Under a bait boat's plastic deck, something must hold the carrying handle's four M3 screws and spread their pull. From the centre of the screw pattern, they lie 13.5 mm to each side and 4.15 mm fore and aft, and reach 3.15 mm below the deck's underside. A 105 N lift on the handle acts 64.7 mm aft of that centre and tips the handle's foot about its front edge, 13 mm ahead of the centre, so each after screw pulls with about 190 N. Deck ribs limit the part to 31 mm each side, and a wall stands 19.8 mm aft. A servo lies 4.2 mm below the seat. The space is damp, nobody can reach a loose nut once the boat is closed, and 4,000 boats are built a year.

Loose nuts could not be held later, and threads in plastic would creep under 190 N. So the part is a stainless steel plate with its own threads. It is laser cut, and the four holes are then drilled and tapped M3.

A thickness of 3 mm uses nearly the whole reach of the screws and gives six turns of thread. Their shear is about 11 MPa (190 N over some 18 mm²). It also leaves 1.2 mm above the servo.

The outline is 60 x 24 mm with 3 mm corners. It spreads the load 16.5 mm beyond the screws on each side. It reaches 9.5 mm behind the after pair, which pulls hardest, and 6.2 mm ahead of the front pair. The plate stays flat, so it needs no bending and can be bedded in sealant.

CAD program (build123d, mm):

```python
"""Backing plate. Spreads the handle's load under the deck. It is bedded in sealant, which shuts the screws' holes.
x is across, y aft and z up. The origin lies 59.65 mm aft of the screw pattern's centre, on the plate's lower face; the upper face meets the deck."""

import math
from build123d import *

FOOT_SCREWS = [(x, y) for x in (-13.5, 13.5) for y in (-63.8, -55.5)]
PLATE_T = 3
PLATE = (-30, 30, -70, -46)


def oblong(x0, x1, y0, y1, r=0):
    return [(x0, y0, r), (x1, y0, r), (x1, y1, r), (x0, y1, r)]


def outline(plan, inset=0, z=0):
    """A plan as a wire of lines and arcs, set in by inset."""
    corners = []
    for k, (x, y, r) in enumerate(plan):
        here = Vector(x, y, z)
        come, go = (here - Vector(*plan[k - 1][:2], z)).normalized(), (Vector(*plan[(k + 1) % len(plan)][:2], z) - here).normalized()
        turn = math.atan2(come.cross(go).Z, come.dot(go))
        inward = Vector(-come.Y - go.Y, come.X + go.X).normalized()
        here += inward * (inset / math.cos(turn / 2))
        radius = max(r - math.copysign(1, turn) * inset, 0.4) if r else 0
        reach, sag = radius * abs(math.tan(turn / 2)), math.copysign(radius / math.cos(turn / 2) - radius, turn)
        corners.append((here - come * reach, here + inward * sag, here + go * reach))
    edges = []
    for (a, m, b), after in zip(corners, corners[1:] + corners[:1]):
        if (a - b).length > 1e-6:
            edges.append(Edge.make_three_point_arc(a, m, b))
        edges.append(Edge.make_line(b, after[0]))
    return Wire(edges)


def slab(plan, z0, z1, draft=0, inset=0):
    """A plan raised from z0 to z1, narrowing towards z1 by the draft."""
    if not draft:
        return Solid.extrude(Face(outline(plan, inset, z0)), (0, 0, z1 - z0))
    return Solid.make_loft([outline(plan, inset, z0), outline(plan, inset + abs(z1 - z0) * math.tan(math.radians(draft)), z1)], ruled=True)


def block(x0, x1, y0, y1, z0, z1, draft=0, r=0):
    return slab(oblong(min(x0, x1), max(x0, x1), min(y0, y1), max(y0, y1), r), z0, z1, draft)


def peg(start, end, d, draft=0):
    """A round of diameter d at start, narrowing towards end by the draft."""
    way = Vector(end) - Vector(start)
    at = Plane(origin=start, z_dir=way)
    if not draft:
        return Solid.make_cylinder(d / 2, way.length, at)
    return Solid.make_cone(d / 2, d / 2 - way.length * math.tan(math.radians(draft)), way.length, at)


def post(x, y, z0, z1, d, draft=0):
    return peg((x, y, z0), (x, y, z1), d, draft)


PLATE_R = 3

with BuildPart() as plate:
    add(block(*PLATE, 0, PLATE_T, 0, PLATE_R))
    add([post(x, y, 0, PLATE_T, 3) for x, y in FOOT_SCREWS], mode=Mode.SUBTRACT)  # M3

result = plate.part
```
